In a driverless truck this piece carries the steered drive and slides with it, 10 mm up and 15 down. From the steering axis (x right, y rearward, mm) it holds:
a slewing bearing below, 296 across, eight M8 on a 272 circle;
a steering gearmotor above at (-122, 122), 44 spigot, four M6 on a 90 circle, whose pinion meshes with a gear under the bearing at 172.5 centres;
two guide tubes at x = ±210, 54 across, with 90 flanges below and four M8 each on a 72 circle;
two stops at (±160.3, 39.1), M12;
an M18 switch at y = -162;
a tooth sensor at y = 162, two M5 32 apart, with its lead between them.
Screw heads reaching 235 across, and the motor, rise through the middle. Each spring presses 2.4 kN down around its tube. A bulkhead stands at y = 185. Build 120 a year.

Gear mesh and parallel guides matter more here than strength. I keep the plate free of welds and cut every seat in one set-up: a 296 mm recess, 3 deep, for the bearing, the 44 mm motor seat, and two 54 mm bores with 91 mm pads, 1 deep, for the tubes' flanges.

The blank is laser-cut from 15 mm S355. At the bearing's edge a spring's 2.4 kN acts on a 62 mm lever across about 303 mm of plate, which is only 13 MPa. The thickness serves the threads: 14 mm remain for the flanges' M8 screws, and the M18 switch screws straight in.

A 240 mm opening clears the screw heads by 2.5 mm all round. The outline tapers toward the front, where only the switch needs support, and stops 10 mm short of the bulkhead. Three 10 mm holes locate the plate on its machining jig.

The model, in CadQuery:

```python
"""Drive plate. The steering axis stands at x = 0, y = 400; z runs up from the plate's underside."""

import math
import cadquery as cq


def sin(degrees):
    return math.sin(math.radians(degrees))


def cos(degrees):
    return math.cos(math.radians(degrees))


def circle_of(radius, count, start=0.0, about=(0, 0)):
    return [(about[0] + radius * cos(start + 360 * k / count), about[1] + radius * sin(start + 360 * k / count)) for k in range(count)]


def pair(x, y):
    return [(-x, y), (x, y)]


CLEAR = {3: 3.4, 4: 4.5, 5: 5.5, 6: 6.6, 8: 9, 10: 11, 12: 13.5, 16: 17.5}
LEAD_HOLE = 10
BULKHEAD_Y = 585
STEER_Y = 400
MODULE = 2.5
RING_TEETH = 115
PINION_TEETH = 23
PINION_ANGLE = 135
PINION_AT = circle_of(MODULE * (RING_TEETH + PINION_TEETH) / 2, 1, PINION_ANGLE, (0, STEER_Y))[0]
SLEW_D = 296
PILOT = 3
PLATE_T = 15
PLATE_HOLE = 240
SERVO_SEAT = 44
SLEW_SCREWS = circle_of(136, 8, 22.5)
SERVO_SCREWS = circle_of(45, 4)
SERVO_HOLES = circle_of(SERVO_SCREWS[0][0], 4, PINION_ANGLE, PINION_AT)
STEER_RANGE = 95
STEER_STOP = (30, 92)
STOP_RADIUS = 165
LUG_W = 20
STOP_ANGLE = STEER_RANGE + math.degrees(math.asin((STEER_STOP[0] + LUG_W) / 2 / STOP_RADIUS))
STEER_STOPS = pair(STOP_RADIUS * sin(STOP_ANGLE), STEER_Y - STOP_RADIUS * cos(STOP_ANGLE))
CENTRE_SWITCH_Y = STEER_Y - 162
TOOTH_SENSOR_Y = STEER_Y + 162
TOOTH_SENSOR_SCREWS = pair(16, TOOTH_SENSOR_Y)
JIG_D, JIG_HOLES = 10, circle_of(170, 4, PINION_ANGLE, (0, STEER_Y))[1:]
COLUMNS = pair(210, STEER_Y)
GUIDE_TUBE = (54, 6)
TUBE_FLANGE = (90, 12)
FLANGE_PAD = 1
FLANGE_SCREWS = circle_of(36, 4, 45)


def both(half):
    """A symmetric outline from its right half."""
    return [*half, *((-x, y) for x, y in reversed(half))]


def shifted(points, x, y):
    return [(x + u, y + v) for u, v in points]


corners = both([(70, 215), (262, 355), (262, 445), (170, BULKHEAD_Y - 10)])
outline = cq.Sketch().polygon([*corners, corners[0]]).vertices().fillet(20)

result = (
    cq.Workplane("XY")
    .placeSketch(outline)
    .extrude(PLATE_T)
    .faces(">Z")
    .workplane(origin=(0, 0, 0))
    .pushPoints([(0, STEER_Y)]).hole(PLATE_HOLE)
    .pushPoints([PINION_AT]).hole(SERVO_SEAT)
    .pushPoints(shifted(SLEW_SCREWS, 0, STEER_Y)).hole(CLEAR[8])
    .pushPoints(SERVO_HOLES).hole(6)
    .pushPoints(STEER_STOPS).hole(CLEAR[12])
    .pushPoints([(0, CENTRE_SWITCH_Y)]).hole(18)
    .pushPoints(JIG_HOLES).hole(JIG_D)
    .pushPoints([(0, TOOTH_SENSOR_Y)]).hole(LEAD_HOLE)
    .pushPoints(TOOTH_SENSOR_SCREWS).hole(CLEAR[5])
    .pushPoints(COLUMNS).hole(GUIDE_TUBE[0])
    .pushPoints([p for at in COLUMNS for p in shifted(FLANGE_SCREWS, *at)]).hole(8)
    .copyWorkplane(cq.Workplane("XY"))
    .pushPoints(COLUMNS).circle((TUBE_FLANGE[0] + 1) / 2).cutBlind(FLANGE_PAD)
    .pushPoints([(0, STEER_Y)]).circle(SLEW_D / 2).cutBlind(PILOT)
)
```
